The last gear of a toy rabbit's drive turns the axle that carries its legs, and is also that axle's only bearing. Datum: its axis, with z = 0 midway between the case's walls.

- Driven at 3.5 to 1 by an acetal pinion of 12 teeth, module 0.5, pressure angle 20 degrees, profile shift +0.25, 13.5 mm away, z -12.5 to -6.0.
- On the pinion's axis a wheel of 9.4 mm radius turns at z -6 to -3.
- Bearings: 6.4 mm bores in ABS walls, from 15.2 to 17.5 mm either side of z = 0.
- The axle, a hexagon 3.7 mm across flats, slides through by hand.
- 99 rpm; 0.046 N·m in use, 0.29 N·m when a child forces a leg back.
- Grease only; no other upkeep.
- Quantity: 20,000 yearly.

The forced leg decides the teeth: 0.29 N·m at a 10.5 mm pitch radius is 27.6 N. The 42 teeth are therefore 5.7 mm wide, nearly the pinion's whole length, which keeps them near 30 MPa. Nylon runs well against both the acetal pinion and the ABS bores.

The wheel and a hub 34.6 mm long are one moulding, so the axle needs no bearings of its own. The hub is held to 3.8 mm radius where the neighbouring wheel passes, leaving 0.3 mm. It steps down to 6.2 mm journals, whose shoulders leave 0.2 mm of end play on each side.

The hexagonal seat is 3.74 mm across flats for 1.6 mm in the middle and opens by 0.6 degrees toward both ends. Two cores can then meet inside and draw out, and the axle finds its way in. A recess 3.9 mm deep leaves a 1.8 mm web, in place of a thick disc that would sink.

The model, in build123d:

```python
"""Output gear. The last wheel, on a hub that runs in both walls of the case."""

from math import acos, cos, degrees, pi, radians, sin, tan
from build123d import *

LEAD_IN, LAND = 0.2, 0.8  # a hole is straight over its land, and drafted from there to its mouth
DRAFT, RIB_DRAFT, BORE_DRAFT = 1, 0.7, 0.6
HEX_SEAT = 3.74
MODULE, PRESSURE, SHIFT, ADDENDUM, THINNING = 0.5, 20, 0.25, 0.9, 0.06
OUTPUT_TEETH = 42
OUTPUT_FROM, OUTPUT_TO, OUTPUT_WEB = -12.3, -6.6, 1.8  # teeth wide enough for a leg that is forced back against the motor
OUTPUT_HUB, JOURNAL, JOURNAL_FROM, JOURNAL_TO = 7.1, 6.2, 15, 17.3
UP = (Align.CENTER, Align.CENTER, Align.MIN)


def polar(radius, angle, centre=(0, 0)):
    return centre[0] + radius * cos(radians(angle)), centre[1] + radius * sin(radians(angle))


def lean(height, angle=DRAFT):
    return height * tan(radians(angle))


def hexagon_seat(bottom, top, flats=HEX_SEAT):
    """The room for a shaft, with a lead-in at both ends."""
    corner = flats / 2 / cos(pi / 6)
    with BuildPart() as part:
        with BuildSketch(Plane.XY.offset(bottom)):
            RegularPolygon(flats / 2, 6, major_radius=False)
        extrude(amount=top - bottom)
        with Locations(Location((0, 0, bottom)), Location((0, 0, top), (180, 0, 0))):
            Cone(corner + 0.1, corner - 0.4, 0.5, align=UP)
    return part.part


def spur(teeth, shift, addendum=ADDENDUM):
    """An involute outline with a tooth on +x."""
    pitch, angle = MODULE * teeth / 2, radians(PRESSURE)
    base, tip, root = pitch * cos(angle), pitch + MODULE * (addendum + shift), pitch - MODULE * (1.25 - shift)
    thickness = MODULE * (pi / 2 + 2 * shift * tan(angle)) - THINNING

    def flank(r, side):
        at = acos(min(base / r, 1))
        return polar(r, side * degrees(thickness / 2 / pitch + tan(angle) - angle - tan(at) + at))

    start, foot = max(base, root - 0.05), root - 0.2
    with BuildSketch() as tooth:
        with BuildLine():
            for side in (1, -1):
                ThreePointArc(*[flank(r, side) for r in (start, (start + tip) / 2, tip)])
            Line(flank(tip, 1), flank(tip, -1))
            Polyline(flank(start, 1), flank(foot, 1), flank(foot, -1), flank(start, -1))
        make_face()
    with BuildSketch() as outline:
        Circle(root)
        with PolarLocations(0, teeth):
            add(tooth.sketch)
    return outline.sketch


with BuildPart() as part:
    extrude(Pos(0, 0, OUTPUT_FROM) * spur(OUTPUT_TEETH, -SHIFT), OUTPUT_TO - OUTPUT_FROM, dir=(0, 0, 1))
    with BuildSketch(Plane.XY.offset(OUTPUT_FROM)):
        Circle(MODULE * OUTPUT_TEETH / 2 - 2.3)
    extrude(amount=OUTPUT_TO - OUTPUT_FROM - OUTPUT_WEB, taper=DRAFT, mode=Mode.SUBTRACT)
    with BuildSketch(Plane.XZ):
        hub, journal = OUTPUT_HUB / 2, JOURNAL / 2
        Polygon((0, -JOURNAL_TO), (journal - LEAD_IN, -JOURNAL_TO), (journal, LEAD_IN - JOURNAL_TO), (journal, -JOURNAL_FROM), (hub, -JOURNAL_FROM),
                (hub + lean(JOURNAL_FROM - OUTPUT_TO, RIB_DRAFT), OUTPUT_TO),
                (hub, JOURNAL_FROM), (journal, JOURNAL_FROM), (journal, JOURNAL_TO - LEAD_IN), (journal - LEAD_IN, JOURNAL_TO), (0, JOURNAL_TO), align=None)
    revolve(axis=Axis.Z)
    add(hexagon_seat(-JOURNAL_TO, JOURNAL_TO), mode=Mode.SUBTRACT)
    with BuildSketch(Plane.XY.offset(LAND), Plane.XY.offset(-LAND).rotated((180, 0, 0))):  # the seat opens toward both ends
        RegularPolygon(HEX_SEAT / 2, 6, major_radius=False)
    extrude(amount=JOURNAL_TO - LAND, taper=-BORE_DRAFT, mode=Mode.SUBTRACT)

result = part.part
```
